- Needed: 300,000 a year, clear, for a food box that must not leak upside down. The lid closes the tub and carries the next box.
- Heights are from the table. "R" is a rounded rectangle about corner centres at x ±79, y ±49.5 mm.
- Tub lip: R21.95 to R23.15, top z 75.1. Collar bore: R20.2 at z 65.
- Tub catch: skirt edge z 60, R26.5 to R28, outer corner chamfered 1 x 1.6 mm. Collar behind it: R21.6.
- Tub stop ribs: tops z 72.65, out to R25.6.
- Seal: soft 4.8 mm square tube on R22.25, removable, 3.4 mm high closed, before flex; pushes up 125 N.
- Foot of the box above: 152 x 93 x 1.5 mm, corners R12.
- 200 N on top; one thumb, 50 N at most, to fasten or release.
- Closed box within 245 x 180 x 90 mm; -20 °C to boiling food.

One thumb cannot squeeze the whole seal at once, so four flaps pull the lid down a side at a time. They are moulded in one piece with it, in unfilled clarified polypropylene, which survives repeated folding at a thin web. Each web is 0.3 mm thick, 1.5 mm long and straight, so the flaps are 156 and 96 mm long and end before the corners.

A long flap's edge is 30.5 mm below the hinge and its ledge 12.5 mm, which gives the thumb leverage. The ramp eases from 33° to 14° as the seal stiffens. A 0.66 mm barb snaps behind the skirt; 0.31 mm still holds when the lid sinks onto the ribs.

The border is a channel with a 4.5 mm groove that grips the seal behind two 0.2 mm beads. Its longer inner wall centres the lid in the collar with 0.45 mm of play a side. The 1.8 mm panel has a 157 x 108 mm seat for the foot above.

Injection moulding with the flaps swung out lets the barbs draw; slides form the hooks' backs.

The part in CadQuery (millimetres):

```python
"""Lid."""

import cadquery as cq
from math import atan2, cos, degrees, radians, sin, tan

CORNER_X = 79
CORNER_Y = 49.5
HEIGHT = 80
WALL, DRAFT, BLEND = 1.5, 1, 0.4
SKIRT_R, SKIRT_Z = 28, 60
LID_R, LID_Z, BAND_Z = 26, 73, 75
GROOVE_W = 4.5
KEEPER_R, KEEPER_H, KEEPER_Z = 0.35, 0.2, 74.2  # a ring bead on each wall of the groove keeps the gasket in
GUIDE_Z = 65  # inner wall that centres the lid in the collar
PANEL_T = 1.8  # bears a stack
PANEL, PANEL_BANK, PANEL_BLEND = (178, 128, 5, 5, 22), 40, 5  # length, width, bow of the ends and of the sides, corner
SEAT, SEAT_BANK, SEAT_BLEND = (157, 108, 3, 9, 12), 50, 1  # the same for the flat seat in its middle
PANEL_CROWN = 1900
SEAT_Z = 77
LONG_FLAP, SHORT_FLAP = (156, 31, 8), (96, 28.5, 9)  # length, depth, bow of the free edge
FLAP_TOP, FLAP_R, FLAP_KNEE_Z, FLAP_LEAN, FLAP_CORNER = (29.5, 67.5), 30, 62, 8, 16
FLAP_T, FLAP_BLEND = 1.6, 8
SHELF_W, SHELF_T = 0.5, 0.9  # strip on the lid that carries the web
WEB_T, WEB_L, WEB_LEAN, WEB_TURN = 0.3, 1.5, 60, 20  # living hinge; latched, it hangs in line with the hook's pull
HOOK_INSET, RIB_T, RIB_H = 5, 1.2, 4.5
HOOK_LEAD, HOOK_RAMP, RAMP_BLEND = (1.7, 1.1), (2, 0.5), 6  # run and rise: steep at the nose, flat where the gasket pushes hardest
HOOK_NOSE, HOOK_PLAY = 0.5, 0.1
BARB_H, BARB_BACK, BARB_ROUND = 0.7, 45, 0.4  # snaps up behind the skirt
ROOF_Z = HEIGHT - WALL
SEAL_R = LID_R - WALL - GROOVE_W / 2
FLAPS = {  # size, and the distance and turn of its side; the back flap is like the front one
    "right flap": (SHORT_FLAP, CORNER_X, 0),
    "back flap": (LONG_FLAP, CORNER_Y, 90),
    "left flap": (SHORT_FLAP, CORNER_X, 180),
    "front flap": (LONG_FLAP, CORNER_Y, 270),
}


def taper(length, angle=DRAFT):
    return length * tan(radians(angle))


def toward(length, angle):
    return cq.Vector(length * cos(radians(angle)), length * sin(radians(angle)))


CATCH = cq.Vector(SKIRT_R - WALL, SKIRT_Z)  # the skirt's inner edge
BARB_FOOT = CATCH - cq.Vector(HOOK_PLAY, 0)
CREST = BARB_FOOT + cq.Vector(-taper(BARB_H, 90 - BARB_BACK), BARB_H)
RAMP_FOOT = CREST - cq.Vector(*HOOK_RAMP)
NOSE = RAMP_FOOT - cq.Vector(*HOOK_LEAD)
WEB_START = cq.Vector(LID_R + WEB_T, LID_Z + WEB_T / 2)


def corners(*points):
    """Selects the corners of a sketch nearest to the points."""
    nearest = [cq.NearestToPointSelector((x, y, 0)) for x, y in points]
    return sum(nearest[1:], nearest[0])


def blend(body, radius, *points):
    """Rounds the edges that run along Y through the points of a section."""
    edges = [body.edges("|Y").edges(cq.NearestToPointSelector((p.x, 0, p.y))).val() for p in points]
    return body.newObject(edges).fillet(radius)


def plan(r, z=0):
    return cq.Workplane(origin=(0, 0, z)).rect(2 * CORNER_X, 2 * CORNER_Y).offset2D(r)


def around(section):
    """A section swept round the rim."""
    return cq.Workplane("XZ", origin=(CORNER_X, 0, 0)).placeSketch(section).sweep(plan(SEAL_R))


def bent(start, end, heading, width):
    """The left and the right side of a strip that leaves start by its heading and bends evenly to end: first, middle and last point."""
    chord = end - start
    half = degrees(atan2(chord.y, chord.x)) - heading
    r = chord.Length / 2 / sin(radians(half))
    centre = start + toward(r, heading + 90)
    return [
        [centre - toward(r - offset, heading + 90 + turn) for turn in (0, half, 2 * half)]
        for offset in (width / 2, -width / 2)
    ]


def web_end(swing):
    """Where the web ends when the flap is swung out: it bends evenly and keeps its length."""
    half = (WEB_TURN - swing) / 2
    return WEB_START + toward(WEB_L * sin(radians(half)) / radians(half), -WEB_LEAN - half)


def swung(flap, swing):
    """Moves a latched flap out on its web."""
    start, end = web_end(0), web_end(swing)
    return flap.rotate((start.x, 0, start.y), (start.x, -1, start.y), swing).translate(
        (end.x - start.x, 0, end.y - start.y)
    )


def flap_wall():
    """The inner and the outer side of a latched flap's wall, from the foot up: leaning with the tub, then convex from the knee to the web."""
    knee = cq.Vector(FLAP_R, FLAP_KNEE_Z)
    drop = toward(LONG_FLAP[1], 90 - FLAP_LEAN)
    sides = bent(knee, cq.Vector(*FLAP_TOP), 90 - FLAP_LEAN, FLAP_T)
    return [[side[0] - drop, *side] for side in sides]


def flap_outline(length, depth, bow):
    end_z = LID_Z - depth + bow
    return (
        cq.Workplane("YZ")
        .moveTo(-length / 2, end_z)
        .threePointArc((0, LID_Z - depth), (length / 2, end_z))
        .lineTo(length / 2, HEIGHT)
        .lineTo(-length / 2, HEIGHT)
        .close()
        .extrude(2 * FLAP_R)
        .edges("|X")
        .edges("<Z")
        .fillet(FLAP_CORNER)
    )


def make_hook(length):
    """A ledge that carries the skirt, with a ramp that leads it under and a barb that snaps up behind it."""
    wall_r, stop_r, under_z = FLAP_R - FLAP_T / 2, SKIRT_R + HOOK_PLAY, NOSE.y - HOOK_NOSE
    inner, outer = flap_wall()
    knee = inner[1]
    seat, heel = [cq.Vector(knee.x - taper(knee.y - z, FLAP_LEAN), z) for z in (SKIRT_Z, under_z)]
    chin = cq.Vector(NOSE.x, under_z)
    stop = [
        cq.Vector(FLAP_R, SKIRT_Z + RIB_H + WALL),
        cq.Vector(stop_r, SKIRT_Z + RIB_H),
        cq.Vector(stop_r, NOSE.y),
        NOSE,
        chin,
        cq.Vector(wall_r, under_z) - toward(RIB_H, 90 - FLAP_LEAN),
    ]
    ledge = [outer[0], outer[1], knee, seat, BARB_FOOT, CREST, RAMP_FOOT, NOSE, chin, heel, inner[0]]
    hook = cq.Workplane("XZ", origin=(0, length / 2, 0)).polyline(ledge).close().extrude(length)
    hook = blend(hook, BLEND, seat, heel)
    hook = blend(hook, BARB_ROUND, CREST)
    hook = blend(hook, RAMP_BLEND, RAMP_FOOT)
    for y in (length / 2, RIB_T - length / 2):  # end ribs brace the ledge and stop the flap on the skirt
        hook = hook.union(cq.Workplane("XZ", origin=(0, y, 0)).polyline(stop).close().extrude(RIB_T))
    return hook


def make_flap(size):
    root, across = web_end(0), toward(WEB_T / 2, 90 - WEB_LEAN - WEB_TURN)
    tip_out, tip_in = root + across, root - across
    inner, outer = flap_wall()
    flap = (
        cq.Workplane("XZ", origin=(0, size[0] / 2, 0))
        .moveTo(inner[0].x, inner[0].y)
        .lineTo(outer[0].x, outer[0].y)
        .lineTo(outer[1].x, outer[1].y)
        .threePointArc(outer[2], outer[3])
        .lineTo(tip_out.x, tip_out.y)  # flares from web to wall
        .lineTo(tip_in.x, tip_in.y)
        .lineTo(inner[3].x, inner[3].y)
        .threePointArc(inner[2], inner[1])
        .close()
        .extrude(size[0])
    )
    flap = blend(flap, FLAP_BLEND, outer[3])
    return flap.union(make_hook(size[0] - 2 * HOOK_INSET)).intersect(flap_outline(*size))


def make_hinged_flap(size, swing):
    left, right = bent(WEB_START, web_end(swing), -WEB_LEAN, WEB_T)
    web = (
        cq.Workplane("XZ", origin=(0, size[0] / 2, 0))
        .moveTo(left[0].x, left[0].y)
        .threePointArc(left[1], left[2])
        .lineTo(right[2].x, right[2].y)
        .threePointArc(right[1], right[0])
        .close()
        .extrude(size[0])
    )
    shelf = cq.Workplane(origin=(LID_R, 0, LID_Z)).box(2 * SHELF_W, size[0], SHELF_T, centered=(True, True, False))
    hinged = blend(web.union(shelf), WEB_T, cq.Vector(LID_R + SHELF_W, LID_Z), cq.Vector(WEB_START.x, LID_Z))
    return hinged.union(swung(make_flap(size), swing))


def bowed(length, width, end_bow, side_bow, corner, less):
    """A rectangle with bowed sides and round corners, drawn in all round by less."""
    x, y = length / 2 - less, width / 2 - less
    tips = [
        cq.Vector(sx * (x - end_bow), sy * (y - side_bow)) for sx, sy in ((1, -1), (1, 1), (-1, 1), (-1, -1))
    ]
    sides = [
        cq.Edge.makeThreePointArc(tips[k - 1], cq.Vector(*middle), tips[k])
        for k, middle in enumerate(((0, -y), (x, 0), (0, y), (-x, 0)))
    ]
    return cq.Sketch().face(cq.Wire.assembleEdges(sides)).vertices().fillet(corner - less).reset()


def make_panel(inset):
    """The crowned pillow in the middle of the lid, with its seat; inset by a wall, it is the hollow under it."""
    rise = HEIGHT - BAND_Z + 1
    crown = cq.Workplane("XZ", origin=(0, 0, HEIGHT - PANEL_CROWN)).sphere(PANEL_CROWN - inset)
    seat = (
        cq.Workplane(origin=(0, 0, SEAT_Z - inset))
        .placeSketch(bowed(*SEAT, -taper(inset, 45 - SEAT_BANK / 2)))
        .extrude(rise, taper=-SEAT_BANK)
    )
    panel = (
        cq.Workplane(origin=(0, 0, BAND_Z - inset))
        .placeSketch(bowed(*PANEL, taper(inset, 45 - PANEL_BANK / 2)))
        .extrude(rise, taper=PANEL_BANK)
        .intersect(crown)
        .faces("%SPHERE")
        .edges()
        .fillet(PANEL_BLEND - inset)
        .cut(seat)
    )
    rim = panel.faces("%SPHERE").val().innerWires()[0]
    panel = panel.newObject(rim.Edges()).fillet(SEAT_BLEND)
    return panel.faces("|Z").faces(">Z").edges().fillet(SEAT_BLEND)


swing = 0

groove_in, groove_out = SEAL_R - GROOVE_W / 2, SEAL_R + GROOVE_W / 2
guide_r, under_z = groove_in - WALL, BAND_Z - PANEL_T
band_r = guide_r - WALL
top = [(LID_R - taper(HEIGHT - LID_Z), HEIGHT), (guide_r + taper(HEIGHT - BAND_Z), HEIGHT)]
band = [(guide_r, BAND_Z), (band_r, BAND_Z), (band_r, under_z), (guide_r, under_z)]
guide = [(guide_r + taper(under_z - GUIDE_Z), GUIDE_Z), (groove_in - taper(ROOF_Z - GUIDE_Z), GUIDE_Z)]
roof = [(groove_in, ROOF_Z), (groove_out, ROOF_Z)]
foot = [(groove_out + taper(ROOF_Z - LID_Z), LID_Z), (LID_R, LID_Z)]
keeper_off = GROOVE_W / 2 + taper(ROOF_Z - KEEPER_Z) + KEEPER_R - KEEPER_H
section = (
    cq.Sketch()
    .polygon([foot[-1], *top, *band, *guide, *roof, *foot])
    .vertices(corners(*top))
    .fillet(WALL)
    .reset()
    .vertices(corners(band[0], band[-1], *guide, *roof))
    .fillet(BLEND)
    .reset()
    .push([(SEAL_R - keeper_off, KEEPER_Z), (SEAL_R + keeper_off, KEEPER_Z)])
    .circle(KEEPER_R)
    .reset()
    .clean()
)

lid = around(section).union(plan(band_r, under_z).extrude(PANEL_T))
for inset in (0, PANEL_T):
    panel = make_panel(inset)
    lid = lid.cut(panel) if inset else lid.union(panel)
    sunk = lid.faces("|Z").faces(cq.NearestToPointSelector((0, 0, BAND_Z - inset))).val()
    lid = lid.newObject(sunk.innerWires()[0].Edges()).fillet(WALL + inset)
for size, distance, turn in FLAPS.values():
    flap = make_hinged_flap(size, swing).translate((distance, 0, 0))
    lid = lid.union(flap.rotate((0, 0, 0), (0, 0, 1), turn))

result = lid
```
